A robot's elbow body, 200 a year, swings about a level axis and carries a forearm that turns about a second axis, square to it and 205 mm higher. From the elbow axis and the forearm's middle plane, the elbow reducer (136 mm spigot, 159 mm flange, sixteen M6 on 147 mm) seats 68 mm to one side, and the adapter of its 110 mm square motor (170 mm, cut flat 57 mm above the axis, with a 100 mm spigot and five M8 on 151 mm) at 33 mm on that side; the forearm's reducer (110 mm spigot, sixteen M5 on 100 mm) seats 86 mm forward behind a seal ring with a 148 mm spigot at 110 mm, and its belt motor, 60 mm square, lies 86.5 mm lower. It takes 710 N m from the elbow's drive and 560 N m of tilt from the forearm, and in a crash 33 kN from either of two stop buffers on the lower arm (30 × 20 mm), whose push passes 48 mm from the elbow axis: 1.6 kN m. It admits a 36 mm cable way from the reducer's side and has an M32 gland on the other for the elbow motor's leads, houses a 70 × 124 mm plug block that fitters must reach, and the 172 kg robot hangs from its crown, which then leans 46° forward, by an M12 swivel hoist ring.

Two reducers at right angles, a motor and a plug block in one stiff, light shell call for a casting. At this volume I choose A356, sand-cast round two cores.

The walls are 8.5 mm at the parting plane; 1.1° of outside draft thins them to 6.7 mm at the rear edge. The back is fully open and slants forward at 45° above the forearm axis, so belt, motor and plugs are reached through one opening, and nine bosses take its cover.

A ring of 91 mm radius surrounds the elbow reducer and leaves 10.5 mm round its flange. The straight flanks that rise from it to the shell meet the stop's buffers, so their angles set the elbow's range. The forearm's reducer sits in a thickened front wall, faced inside so that 11 mm remain under its screws, which come from behind. The seats of both axes are machined square to each other, since any error there tilts the forearm.

A flat milled in the crown, about 40 mm wide and 36 mm long, seats the hoist ring over an 18.5 mm thread, and also takes a level for setting the elbow's zero. The thread stands 16 mm from the step at the flat's rear end, so the ring's base may be 32 mm across at most; a wider one would ride on the step and bend its screw.

The model, in CadQuery:

```python
"""Elbow housing. The origin lies on the elbow axis, in the forearm's middle plane; -X is forward, +Y the elbow reducer's side, +Z up.
Axis 4 is the forearm's, and unit 4 its reducer."""

import math
import cadquery as cq

ELBOW_OFFSET = 205
DRAFT = 1.1  # degrees, on all sand castings
LEAN = math.tan(math.radians(DRAFT))
LEAD = 0.5  # lead-in chamfer
PITCH = {3: 0.5, 4: 0.7, 5: 0.8, 6: 1, 8: 1.25, 10: 1.5, 12: 1.75, 32: 1.5, 40: 1.5}
TAP_DRILL = {3: 2.5, 4: 3.3, 5: 4.2, 6: 5, 8: 6.8, 10: 8.5, 12: 10.2, 32: 30.5, 40: 38.5}
CLEAR = {3: 3.4, 4: 4.5, 5: 5.5, 6: 6.6, 8: 9, 10: 11, 12: 13.5}
CENTRE = [(0, 0)]


def face_x(x, y=0, z=0, way=1):
    """A work plane that looks along x; its own x points up."""
    return cq.Plane((x, y, z), (0, 0, 1), (way, 0, 0))


def face_y(y, x=0, z=0, way=1):
    return cq.Plane((x, y, z), (1, 0, 0), (0, way, 0))


def face_z(z, x=0, y=0, way=1):
    return cq.Plane((x, y, z), (1, 0, 0), (0, 0, way))


def polar(r, angle, centre=(0, 0)):
    return centre[0] + r * math.cos(math.radians(angle)), centre[1] + r * math.sin(math.radians(angle))


def circle_of(pcd, count, start=0):
    return [polar(pcd / 2, start + 360 * k / count) for k in range(count)]


def corners_of(width, height, centre=(0, 0)):
    return [(centre[0] + i * width / 2, centre[1] + j * height / 2) for i, j in ((1, 1), (-1, 1), (-1, -1), (1, -1))]


class Holes:
    """Like holes at points of a face. With thread (its depth) d is the thread's size, and fine its pitch if not coarse; sink is a counterbore (d, depth)."""

    def __init__(self, on, points, d, depth, thread=0, sink=(0, 0), fine=0):
        self.on = on
        self.points = points
        self.d = d
        self.depth = depth
        self.thread = thread
        self.sink = sink
        self.fine = fine

    @property
    def tap_drill(self):
        return self.d - self.fine if self.fine else TAP_DRILL[self.d]


def tapped(on, points, size, thread, through=False):
    return Holes(on, points, size, thread if through else thread + 2 * PITCH[size], thread)


def grease_port(on, depth):
    """M10 x 1 for a DIN 906 plug; the tap drill runs on to the grease."""
    return Holes(on, CENTRE, 10, depth, min(depth, 12), fine=1)


def barrel(d, start, end, on, points=CENTRE):
    return cq.Workplane(on).workplane(offset=start).pushPoints(points).circle(d / 2).extrude(end - start)


def drill(body, *sets):
    for holes in sets:
        steps = [(holes.d, holes.thread), (holes.tap_drill, holes.depth)] if holes.thread else [(holes.d, holes.depth)]
        for d, depth in [holes.sink, *steps]:
            if d:
                body = body.cut(barrel(d, -depth, 0, holes.on, holes.points))
    return body


def tangent_angle(a, b):
    """The direction of the outward normal of the line that touches circles a and b (u, v, r), going anticlockwise."""
    return math.degrees(math.atan2(b[1] - a[1], b[0] - a[0]) - math.acos((a[2] - b[2]) / math.dist(a[:2], b[:2])))


def cord(on, *circles):
    """The outline of a cord drawn anticlockwise round circles (u, v, r), on a workplane."""
    normals = [tangent_angle(a, b) for a, b in zip(circles, [*circles[1:], circles[0]])]
    path = on
    for k, (u, v, r) in enumerate(circles):
        start = normals[k - 1]
        first, middle, last = [polar(r, start + part * ((normals[k] - start) % 360), (u, v)) for part in (0, 0.5, 1)]
        path = path.lineTo(*first) if k else path.moveTo(*first)
        path = path.threePointArc(middle, last)
    return path.close()


def bore(on, steps):
    """A stepped bore (diameter, depth) into a face, with a lead-in at each step."""
    profile, top = [(0, 0)], 0
    for d, depth in steps:
        profile += [(d / 2 + LEAD, -top), (d / 2, -top - LEAD), (d / 2, -depth)]
        top = depth
    half = cq.Plane(on.origin, on.xDir, on.yDir * -1)
    return cq.Workplane(half).polyline([*profile, (0, -top)]).close().revolve(360, (0, 0), (0, 1))


REDUCER_3_SPIGOT, REDUCER_3_FLANGE, REDUCER_3_CASE_PCD = 136, 159, 147  # size 42
UNIT_4_HUB = 110
UNIT_4_STUB = 9.5
UNIT_4_TAPS = circle_of(100, 16, 11.25)
ADAPTER_D, ADAPTER_THICKNESS, ADAPTER_SPIGOT = 170, 12, 100
ADAPTER_3_FLAT = 57
ADAPTER_3_BOLTS = [polar(75.5, a) for a in (0, 70, 115, 245, 290)]
PORT_D = 36
STUB_HOLES = circle_of(62, 4, 45)
CASE_3 = face_y(68)
RING_R, WEB_Y = 91, (30, 88)
WEB = [(0, 0, RING_R), (0, 240, 12), (-60, 238.5, 12)]
ELBOW_X, ELBOW_R, ELBOW_KEEL, ELBOW_WALL = (-110, 95), 85, (42, 82, 22), 8.5
ROOM_FRONT, BULKHEAD, BULKHEAD_D = -88, -73, 126  # unit 4 sits in a boss of the front wall
SLANT, CHIN = 45, (120, 12)  # the back leans forward above axis 4; below this height the front leans back by this angle
AXIS_4 = face_x(ELBOW_X[0], 0, ELBOW_OFFSET, -1)
ELBOW_BACK = cq.Plane((ELBOW_X[1], 0, 0), (0, 1, 0), (1, 0, 0))
ELBOW_SLANT = cq.Plane((ELBOW_X[1], 0, ELBOW_OFFSET), (0, 1, 0), (math.cos(math.radians(SLANT)), 0, math.sin(math.radians(SLANT))))
ELBOW_CHIN = cq.Plane((ELBOW_X[0], 0, CHIN[0]), (0, 1, 0), (-1, 0, -math.tan(math.radians(CHIN[1]))))
BACK_BOLTS = [(way * y, z) for y, z in ((72, 175), (61, 113), (32, 69)) for way in (-1, 1)]
SLANT_BOLTS = [(-62, 64), (0, 109), (62, 64)]
LEVEL_FLAT, LEVEL_END, LEVEL_WIDTH = face_z(ELBOW_OFFSET + 80.5, -90), -74, 48
HOIST_TAP = Holes(LEVEL_FLAT, CENTRE, 12, 21.5, 18.5)
ADAPTER_3_SEAT = cq.Plane((0, 21 + ADAPTER_THICKNESS, 0), (0, 0, -1), (0, -1, 0))
RING_FAR = [(REDUCER_3_FLANGE + 2, WEB_Y[1] - CASE_3.origin.y), (REDUCER_3_SPIGOT, 49)]
RING_NEAR = [(ADAPTER_SPIGOT, 6)]
NOSE_SPIGOT = 148
FRONT_BORE = [(NOSE_SPIGOT, 3), (UNIT_4_HUB, 24), (72, BULKHEAD - ELBOW_X[0])]
BACK_FACING = (111, 2)  # inside the bulkhead, under the screws of unit 4
UNIT_4_X = ELBOW_X[0] + FRONT_BORE[1][1]
NOSE_PCD = 157
NOSE_BOLTS = circle_of(NOSE_PCD, 4, 45)
ELBOW_PORT = face_y(WEB_Y[1], -31, 212)
ELBOW_GLAND, GLAND_BOSS = face_y(-80, 0, 143, -1), 44
BELT_WIDTH = 9
BELT_PLAY = 0.5
CENTRES_4 = 86.5
MOTOR_PLATE = 4
HUB_END = 8
PULLEY_FLANGE = 1.5
PULLEY_FROM_MOTOR = 11
BELT_TRACK = BELT_WIDTH + 2 * BELT_PLAY  # between the flanges of a belt's two pulleys
MOTOR_TEETH_Z = HUB_END + PULLEY_FLANGE
LARGE_TEETH_Z = 8.5  # its flange keeps the belt 2 off the heads of the unit's screws
MOTOR_4_X = UNIT_4_X + UNIT_4_STUB + LARGE_TEETH_Z + BELT_TRACK + MOTOR_TEETH_Z + PULLEY_FROM_MOTOR
PLATE_4_BOLTS = corners_of(32, 78)
JUNCTION_Y, JUNCTION_Z = 62, (162, 184)
JUNCTION_PAD = (48, 22, 8, (57, sum(JUNCTION_Z) / 2))
JUNCTION_BOLTS = [(JUNCTION_PAD[3][0] + u, -JUNCTION_PAD[3][1]) for u in (-13, 13)]
ELBOW_HOLES = {
    "back": tapped(ELBOW_BACK, BACK_BOLTS, 4, 9.5),
    "slant": tapped(ELBOW_SLANT, SLANT_BOLTS, 4, 9.5),
    "reducer": tapped(CASE_3, circle_of(REDUCER_3_CASE_PCD, 16, 11.25), 6, 16),
    "adapter": tapped(ADAPTER_3_SEAT, ADAPTER_3_BOLTS, 8, 18),
    "unit": Holes(face_x(BULKHEAD - BACK_FACING[1], 0, ELBOW_OFFSET), UNIT_4_TAPS, CLEAR[5], 11),
    "nose": tapped(AXIS_4, NOSE_BOLTS, 3, 11),
    "level": tapped(LEVEL_FLAT, [(4, -12), (4, 12)], 4, 8),
    "hoist": HOIST_TAP,
    "plate": tapped(face_x(MOTOR_4_X - MOTOR_PLATE, 0, ELBOW_OFFSET - CENTRES_4), PLATE_4_BOLTS, 5, 13),
    "port": Holes(ELBOW_PORT, CENTRE, PORT_D, 18),
    "stub": tapped(ELBOW_PORT, STUB_HOLES, 5, 8.5),
    "gland": tapped(ELBOW_GLAND, CENTRE, 32, 18, True),
    "junction": Holes(face_y(ELBOW_R), JUNCTION_BOLTS, CLEAR[4], ELBOW_R - JUNCTION_Y, sink=(9, 9)),
    "fill": grease_port(face_x(-RING_R, 41, 0, -1), 43),  # it opens between adapter and reducer
}


def elbow_section(x=0, inset=0):
    y, z, r = ELBOW_KEEL
    return cord(
        cq.Workplane("YZ", origin=(x, 0, 0)),
        (0, ELBOW_OFFSET, ELBOW_R - inset), (-y, z, r - inset), (y, z, r - inset),
    )


def elbow_skin():
    front, back = [elbow_section().extrude(reach, taper=DRAFT) for reach in ELBOW_X]
    skin = front.union(back)
    for plane in (ELBOW_SLANT, ELBOW_CHIN):
        skin = skin.cut(cq.Workplane(plane).rect(1000, 1000).extrude(300))
    web = cord(cq.Workplane("XZ", origin=(0, WEB_Y[0], 0)), *WEB).extrude(WEB_Y[0] - WEB_Y[1])
    web = web.intersect(
        cq.Workplane("XY", origin=(0, 0, -100))
        .polyline([(-100, WEB_Y[0] + 100 * LEAN), (0, WEB_Y[0]), (100, WEB_Y[0] + 100 * LEAN), (100, 100), (-100, 100)])
        .close()
        .extrude(400)
    )
    return skin.union(web).union(barrel(GLAND_BOSS, -16, 0, ELBOW_GLAND))


def elbow_room():
    room = elbow_section(ROOM_FRONT, ELBOW_WALL).extrude(ELBOW_X[1] + 10 - ROOM_FRONT)
    room = room.cut(barrel(BULKHEAD_D, ROOM_FRONT, BULKHEAD, face_x(0, 0, ELBOW_OFFSET)))
    room = room.cut(  # round the hoist ring's thread
        cq.Workplane("YZ", origin=(ROOM_FRONT, 0, ELBOW_OFFSET + ELBOW_R / 2))
        .rect(LEVEL_WIDTH, ELBOW_R)
        .extrude(BULKHEAD - ROOM_FRONT)
    )
    room = room.cut(barrel(REDUCER_3_FLANGE, *WEB_Y, face_y(0)))
    for name in ("back", "slant"):
        room = room.cut(barrel(14, -15, 2, ELBOW_HOLES[name].on, ELBOW_HOLES[name].points))
    plate = ELBOW_HOLES["plate"]
    post = plate.on.origin.x - ROOM_FRONT
    room = room.cut(barrel(14, -post, 0, plate.on, plate.points))
    width, height, radius, (x, z) = JUNCTION_PAD
    return room.cut(
        cq.Workplane("XZ", origin=(x, JUNCTION_Y, z))
        .rect(width, height)
        .extrude(JUNCTION_Y - ELBOW_R)
        .edges("|Y")
        .fillet(radius)
    )


def adapter_3_outline(grow=0):
    return (
        cq.Sketch()
        .circle(ADAPTER_D / 2 + grow)
        .push([(-ADAPTER_3_FLAT - grow - 25, 0)])
        .rect(50, ADAPTER_D, mode="s")
        .reset()
        .vertices("<X")
        .fillet(11 + grow)
        .reset()
    )


housing = (
    elbow_skin()
    .cut(elbow_room())
    .cut(bore(face_y(WEB_Y[1]), RING_FAR))
    .cut(cq.Workplane(ADAPTER_3_SEAT).placeSketch(adapter_3_outline(1)).extrude(4))
    .cut(bore(ADAPTER_3_SEAT, RING_NEAR))
    .cut(bore(AXIS_4, FRONT_BORE))
    .cut(barrel(BACK_FACING[0], -BACK_FACING[1], 0, face_x(BULKHEAD, 0, ELBOW_OFFSET)))
    .cut(
        cq.Workplane("XY", origin=(ELBOW_X[0], -LEVEL_WIDTH / 2, LEVEL_FLAT.origin.z))
        .box(LEVEL_END - ELBOW_X[0], LEVEL_WIDTH, ELBOW_OFFSET + ELBOW_R - LEVEL_FLAT.origin.z, centered=False)
    )
)

result = drill(housing, *ELBOW_HOLES.values())
```
